- One sheet of a servo motor's stator core. The finished stack is 50.8 mm long and carries twelve coils, one every 30 degrees; 710,000 sheets a year.
- Inside turns an eight-pole rotor, 66.6 mm across, at up to 4,000 rpm, so the flux alternates at 267 Hz. Each coil's core carries 0.82 mWb at peak.
- Iron loss of the whole stack: 50 W at most at 3,500 rpm.
- Outside, an aluminium housing bored 131.8 mm is shrunk on with 0.2 mm of interference.
- A 4 mm dowel points inward from the housing along one coil's centreline and ends 63.75 mm from the axis.
- End caps have two 2.4 mm pegs at each coil, 60 mm out and 3.5 mm either side of its centreline.
- The wire is laid by a needle 2.2 mm thick, working from the bore through lined slots.

At 267 Hz the sheet's thickness matters most, since eddy loss goes with its square. M270-35A at 0.35 mm brings the stack to an estimated 37 W at 3,500 rpm; a common 0.5 mm grade would give about 66.

The sheet is a closed ring, so the housing's squeeze runs round the yoke and the bore stays round. A tooth 10 mm wide carries 0.82 mWb over 49.7 mm of iron at about 1.65 T. The yoke is 10 mm deep behind the teeth and 8 between them, enough for the 0.6 of a tooth's flux that passes along it. The bore of 68 mm leaves a gap of 0.7 to the rotor.

Slot mouths of 3.2 mm pass the needle with the liner's edges in place. Wider ones would cost flux and add cogging.

Each tooth has two 2.5 mm peg holes in the yoke behind it, and one keyway, 4.2 mm wide, clears the dowel. A progressive die stamps bore and rim at one station, so that they run true. The strip's varnish bonds the stack.

The part in CadQuery (millimetres):

```python
"""Stator lamination. A closed yoke with twelve teeth, holes for the caps' pegs, and a keyway for the dowel."""

from math import cos, radians, sin, tan
import cadquery as cq

FRAME = 143.5
HALF = FRAME / 2
TEETH = 12
TOOTH_ANGLE = 360 / TEETH
STATOR_SHEET_T = 0.35
STATOR_D = 132
STATOR_BORE = 68
DOWEL_D = 4
DOWEL_L = 8
DOWEL_PLAY = 0.2
DOWEL_R = HALF - DOWEL_L
TOOTH_W, SLOT_IN, SLOT_OUT, SLOT_MOUTH, SLOT_CORNER = 10, 36, 56, 3.2, 0.6  # the mouth passes a winding needle 2.2 thick
PEG_D, PEGS = 2.5, [(-3.5, 60), (3.5, 60)]


def polar(r, angle):
    return r * cos(radians(angle)), r * sin(radians(angle))


def lean(depth, angle):
    """How far a line at this angle runs sideways over a depth."""
    return depth * tan(radians(angle))


def outline(corners, thickness):
    """A plate through (u, v) or (u, v, corner radius)."""
    plate = cq.Workplane("XY").polyline([c[:2] for c in corners]).close().extrude(thickness)
    for u, v, radius in (c for c in corners if len(c) == 3):
        plate = plate.edges(cq.selectors.NearestToPointSelector((u, v, thickness / 2))).fillet(radius)
    return plate


def across_slot(corners):
    """Corners beside the tooth that points along y, followed by their mirror images beside the next tooth."""
    c, s = polar(1, TOOTH_ANGLE)
    return corners + [(y * s - x * c, y * c + x * s, *radius) for x, y, *radius in reversed(corners)]


def slot_cutter():
    """One slot, its mouth running on into the bore."""
    half, low = TOOTH_ANGLE / 2, STATOR_BORE / 2 - 3
    tip = SLOT_MOUTH / 2 / cos(radians(half))
    return outline(
        [
            *across_slot([
                (TOOTH_W / 2, SLOT_OUT, SLOT_CORNER),
                (TOOTH_W / 2, SLOT_IN, SLOT_CORNER),
                (lean(SLOT_IN, half) - tip, SLOT_IN, 0.3),
                (lean(low, half) - tip, low),
            ]),
            (lean(SLOT_OUT, half), SLOT_OUT, SLOT_CORNER),
        ],
        STATOR_SHEET_T,
    )


sheet = cq.Workplane("XY").circle(STATOR_D / 2).circle(STATOR_BORE / 2).extrude(STATOR_SHEET_T)

slot = slot_cutter()
pegs = cq.Workplane("XY").pushPoints(PEGS).circle(PEG_D / 2).extrude(STATOR_SHEET_T)
for i in range(TEETH):
    for cutter in (slot, pegs):
        sheet = sheet.cut(cutter.rotate((0, 0, 0), (0, 0, 1), i * TOOTH_ANGLE))

keyway = (
    cq.Workplane("XY")
    .box(DOWEL_L, DOWEL_D + DOWEL_PLAY, STATOR_SHEET_T, centered=(False, True, False))
    .edges("|Z")
    .fillet(0.4)
    .translate((DOWEL_R - 2 * DOWEL_PLAY, 0, 0))
)

result = sheet.cut(keyway)
```
